Design the rear lower link of a car's front suspension. It ties the steering knuckle to the subframe and takes about 16 kN of push along its length in a hard stop. Take the ball's centre as origin. A rubber bush, 50 mm outside and 40 mm wide, sits at x 257, y 23 mm with its axis along z. The ball joint's pressed-in housing is 38 mm in diameter from 5 mm below the ball to 13 mm above, with a 44 mm flange on top; its axis leans 10 degrees toward the bush and 25 degrees toward −y. Below it a 49 mm boot must swing freely. A steering stop peg screws in (M10) at x 77, y 26, pointing to +y and leaning 12 degrees toward the bush; it takes 5,000 N, 53 mm out. At full lock the tyre lies alongside on the +y side, so leave it room. Road salt; 40,000 a year; keep it light.

Low mass and 40,000 a year point to a die forging in 6061-T6, which yields at 275 MPa. It is forged flat, with the parting through the middle, so the bush eye stands along the press stroke and only needs draft. The leaning socket is bored afterwards on an angle plate.

The beam bows away from the tyre. That room costs bending: its middle lies about 51 mm off the line from ball to bush, so 16 kN makes some 820 N m. The section there is about 40 mm deep and 30 mm thick with round corners, roughly 6,600 mm³. That gives 125 MPa, and about 140 MPa with the direct push.

The ball end is 60 mm across, to keep metal round the 38 mm bore. Below the housing a 66 mm relief frees the boot. The peg gets its own boss with a milled flat, and a 19 mm deep hole for its thread.

The part in FreeCAD (millimetres):

```python
"""Curved link."""

import math

import FreeCAD as App
import Part
from FreeCAD import Vector

FORGE_DRAFT = 5
STOCK = 1.5
SLOPE = math.tan(math.radians(FORGE_DRAFT))
HOUSING_D = 38
BOSS_TOP, SHOULDER, BOSS_BOTTOM, HOUSING_FLANGE_D, RELIEF_D = 16, 13, -5, 44, 66
EYE_R, EYE_WIDTH, EYE_BORE = 33, 40, 50
CURVED_EYE = Vector(257, 23, 0)
PEG_ANGLE = 12
PEG = App.Placement(Vector(77, 26, 0), App.Rotation(Vector(0, 0, 1), -PEG_ANGLE))
PEG_THREAD = 16


def outline(corners, z=0):
    """The closed run of edges through corners (x, y) or (x, y, radius)."""
    points = [Vector(c[0], c[1], z) for c in corners]
    turns = []
    for i, (x, y, *radius) in enumerate(corners):
        corner = points[i]
        if radius:
            r = radius[0]
            back = (points[i - 1] - corner).normalize()
            ahead = (points[(i + 1) % len(points)] - corner).normalize()
            half = back.getAngle(ahead) / 2
            reach = r / math.tan(half)
            middle = corner + (back + ahead).normalize() * (r / math.sin(half) - r)
            turns.append((corner + back * reach, middle, corner + ahead * reach))
        else:
            turns.append((corner,))
    edges = []
    for turn, following in zip(turns, turns[1:] + turns[:1]):
        if len(turn) == 3:
            edges.append(Part.Arc(*turn).toShape())
        edges.append(Part.makeLine(turn[-1], following[0]))
    return edges


def inset(corners, distance):
    """Counterclockwise corners (x, y, radius) moved inward, their arcs still concentric."""
    moved = []
    for i, (x, y, radius) in enumerate(corners):
        corner = Vector(x, y, 0)
        along = (corner - Vector(*corners[i - 1][:2], 0)).normalize()
        ahead = (Vector(*corners[(i + 1) % len(corners)][:2], 0) - corner).normalize()
        both = along + ahead
        shift = distance / (1 + along.dot(ahead))
        turn = along.cross(ahead).z
        moved.append((x - both.y * shift, y + both.x * shift, radius - math.copysign(distance, turn)))
    return moved


def turned(profile):
    """A solid round about Z from corners (r, z)."""
    face = Part.Face(Part.Wire(outline(profile)))
    return face.rotated(Vector(), Vector(1, 0, 0), 90).revolve(Vector(), Vector(0, 0, 1), 360)


def pad(corners, z0, z1, edge, draft=FORGE_DRAFT):
    """An outline at z0 that narrows by its draft toward z1, where its edge is round."""
    height = abs(z1 - z0)
    base = outline(corners)
    tip = outline(inset(corners, height * math.tan(math.radians(draft))), -height)
    faces = [Part.Face(Part.Wire(base)), Part.Face(Part.Wire(tip))]
    for low, high in zip(base, tip):
        a, b = low.valueAt(low.FirstParameter), low.valueAt(low.LastParameter)
        c, d = high.valueAt(high.LastParameter), high.valueAt(high.FirstParameter)
        if isinstance(low.Curve, Part.Circle):
            angle = math.degrees(low.LastParameter - low.FirstParameter)
            faces.append(Part.makeLine(a, d).revolve(low.Curve.Center, low.Curve.Axis, angle))
        else:
            faces.append(Part.Face(Part.makePolygon([a, b, c, d, a])))
    part = Part.makeSolid(Part.makeShell(faces))
    part = part.makeFillet(edge, [e for e in part.Edges if abs(e.CenterOfMass.z + height) < 0.01])
    if z1 > z0:
        part = part.mirror(Vector(), Vector(0, 0, 1))
    return part.translated(Vector(0, 0, z0))


def slab(corners, parting, up, down, edge):
    return pad(corners, parting, parting + up, edge).fuse(pad(corners, parting, parting - down, edge))


def boss(r, parting, up, down, edge=2):
    return turned([(0, parting + up), (r - up * SLOPE, parting + up, edge), (r, parting),
                   (r - down * SLOPE, parting - down, edge), (0, parting - down)])


def socket():
    """The room for a ball joint's housing in an arm."""
    return turned([(0, 40), (25, 40), (25, BOSS_TOP), (HOUSING_FLANGE_D / 2 + 0.25, BOSS_TOP), (HOUSING_FLANGE_D / 2 + 0.25, SHOULDER),
                   (HOUSING_D / 2, SHOULDER), (HOUSING_D / 2, BOSS_BOTTOM), (RELIEF_D / 2, BOSS_BOTTOM), (RELIEF_D / 2, -35), (0, -35)])


def eye_room():
    """A bush's bore and the faces at its ends."""
    r, end = EYE_R + 2, EYE_WIDTH / 2
    return turned([(0, end + 5), (r, end + 5), (r, end), (EYE_BORE / 2, end), (EYE_BORE / 2, -end), (r, -end), (r, -end - 5), (0, -end - 5)])


def eye_boss():
    return boss(EYE_R + 1, 0, *[EYE_WIDTH / 2 + STOCK] * 2)


def at_eye_root(edge):
    """Whether an edge is where the arm runs into the wall of the eye's boss."""
    p = edge.valueAt(edge.getParameterByLength(edge.Length / 2))
    x, y = p.x - CURVED_EYE.x, p.y - CURVED_EYE.y
    on_wall = abs(math.hypot(x, y) - (EYE_R + 1 - abs(p.z) * SLOPE)) < 0.01
    return on_wall and x < 10 and 0.1 < abs(p.z) < 16


def curved_link_forging():
    bow = [(-18, -18, 15), (45, -22, 80), (110, -56, 110), (178, -60, 90), (229, -37, 80), (283, 14, 13), (238, 47, 10), (208, -9, 70),
           (150, -20, 90), (92, -5, 24), (94, 31, 11), (63, 36, 11), (57, 11, 9), (-18, 18, 15)]
    flute = [(58, -19, 3), (111, -46, 100), (176, -50, 80), (212, -34, 3), (206, -26, 3), (174, -38, 70), (114, -34, 90), (62, -10, 3)]
    part = slab(bow, 0, 15, 15, 8).fuse(eye_boss().translated(CURVED_EYE))
    part = part.makeFillet(3, [e for e in part.Edges if at_eye_root(e)])
    for side in (1, -1):
        part = part.cut(pad(flute, 15.5 * side, 13.5 * side, 1.5, 30))
    return part.fuse(turned([(0, 22), (18, 22, 10), (29, 8, 12), (30, 0), (29, -8, 12), (19, -20, 10), (0, -20)]))


curved_socket = socket().rotated(Vector(), Vector(0, 1, 0), 10).rotated(Vector(), Vector(1, 0, 0), 25)

peg_face = Part.makeBox(50, 20, 40, Vector(-25, 0, -20))
peg_face.Placement = PEG
peg_hole = Part.makeCylinder(5, PEG_THREAD + 3, Vector(), Vector(0, -1, 0))
peg_hole.Placement = PEG.multiply(peg_hole.Placement)

result = (
    curved_link_forging()
    .cut(curved_socket)
    .cut(eye_room().translated(CURVED_EYE))
    .cut(peg_face)
    .cut(peg_hole)
    .removeSplitter()
)
Part.show(result)
```
